- Closes the outlet end of an engine's air cleaner, a drum 416 mm across outside. Datum: the drum's end edge and axis.
- Outlet: a tube 186 mm across passes through on the axis and ends 30 mm beyond the datum. A rubber hose covers its last 14 mm.
- Filter element: 320 mm across; its gasket presses on a plane 12 mm beyond the datum. Air inside the gasket is already clean, so no leak is allowed there.
- Load: a tie rod pulls the outlet tube into the drum, and the element pushes back on this part. A wing nut turned by hand to about 3 N m gives 3 / (0.2 × 0.010) = 1,500 N.
- The part is welded to the drum. A band clip for 420 mm also closes round it, 3 to 17 mm along the drum.
- A saddle on the drum begins 55 mm from the datum.
- Drips and spray from overhead.
- 50 a year, without press tools.

Every feature here is round about one axis, so the end is spun from DC01 sheet over a former. That needs no press tool, and the soft steel flows well.

- **Skirt:** it laps the drum by 45 mm and stops 10 mm short of the saddle. Sheet of 2 mm over the 416 mm drum gives the 420 mm that the clip fits.
- **Ledge:** it lies 3 mm beyond the drum's edge, because the bend inside has a 3 mm radius and the square edge would otherwise foul it.
- **Seat:** a 9 mm step carries the panel out to the element's plane and stiffens it. The seat is flat to about 350 mm across, so the 320 mm gasket lies wholly on it.
- **Hole:** 186 mm, close round the outlet for a continuous weld, which keeps dust out of the clean side. The rod's 1,500 N over π × 186 × 2 mm of edge is 1.3 MPa of shear, but bending governs. The pull is 1,500 / (π × 186) = 2.57 N per mm of edge, and the gasket's rim lies 67 mm further out, so each mm has up to 2.57 × 67 = 172 N mm to carry. The outlet tube holds the panel's inner edge and the step its outer one, so to dish for good the sheet must fold at both. DC01 is sure of 140 MPa, and 2 mm of it folds at 140 × 2² / 4 = 140 N mm per mm: 280 for the two, 1.6 times the load. The skin beside the weld may just yield when the nut is first tightened, but the seat does not dish.

The panel's outer face is 14 mm beyond the drum, which leaves 2 mm to the hose.

The model, in OpenSCAD:

```openscad
// Cleaner end. Its axis is y; the drum's end edge lies at y = -205, and the outlet points to -y.

$fn = 360;

CLEANER_Y = [-205, 230];
CLEANER_R = 208;
CLEANER_T = 1.5;
CLEANER_SKIRT = 45;
END_DISH = 12;

ARC_STEPS = 12;

function unit(v) = v / norm(v);

// Points of an arc of radius r that rounds the corner p between its neighbours.
function rounded_corner(before, p, after, r) =
    let (
        a = unit(before - p),
        b = unit(after - p),
        half = acos(a * b) / 2,
        centre = p + unit(a + b) * r / sin(half),
        start = p + a * r / tan(half) - centre,
        from = atan2(start.y, start.x),
        sweep = (cross(a, b) < 0 ? 1 : -1) * (180 - 2 * half)
    )
    [for (i = [0 : ARC_STEPS])
        let (angle = from + sweep * i / ARC_STEPS)
        centre + r * [cos(angle), sin(angle)]];

// A closed outline through [u, v, corner radius].
module outline(corners) {
    n = len(corners);
    points = [for (c = corners) [c[0], c[1]]];
    polygon([
        for (k = [0 : n - 1])
            each corners[k][2] == 0
                ? [points[k]]
                : rounded_corner(points[(k + n - 1) % n], points[k], points[(k + 1) % n], corners[k][2])
    ]);
}

// Section of a sheet t thick, which lies to the left of the line through the points, bent with inside radius r.
module folded(t, r, points) {
    last = len(points) - 1;
    ways = [for (k = [0 : last - 1]) unit(points[k + 1] - points[k])];
    lefts = [for (w = ways) [-w.y, w.x]];
    turns = [for (k = [0 : last]) cross(lefts[max(k - 1, 0)], lefts[min(k, last - 1)])];

    face = [
        for (k = [0 : last])
            [points[k].x, points[k].y,
             abs(turns[k]) < 1e-9 ? 0 : turns[k] > 0 ? r + t : r]
    ];
    back = [
        for (k = [last : -1 : 0])
            let (
                a = lefts[max(k - 1, 0)],
                b = lefts[min(k, last - 1)],
                q = points[k] + (a + b) * t / (1 + a * b)
            )
            [q.x, q.y,
             abs(turns[k]) < 1e-9 ? 0 : turns[k] > 0 ? r : r + t]
    ];
    outline(concat(face, back));
}

OUTLET_D = 186;
CLEANER_END_T = 2;

// A spun end of the drum, through [radius, y].
module spun(t, points) {
    rotate([-90, 0, 0])
        rotate_extrude()
            folded(t, 2 * CLEANER_T, points);
}

y = CLEANER_Y[0];
r = CLEANER_R;

spun(CLEANER_END_T, [
    [r, y + CLEANER_SKIRT],
    [r, y - 3],
    [r - 28, y - 3],
    [r - 31, y - END_DISH],
    [OUTLET_D / 2, y - END_DISH]
]);
```
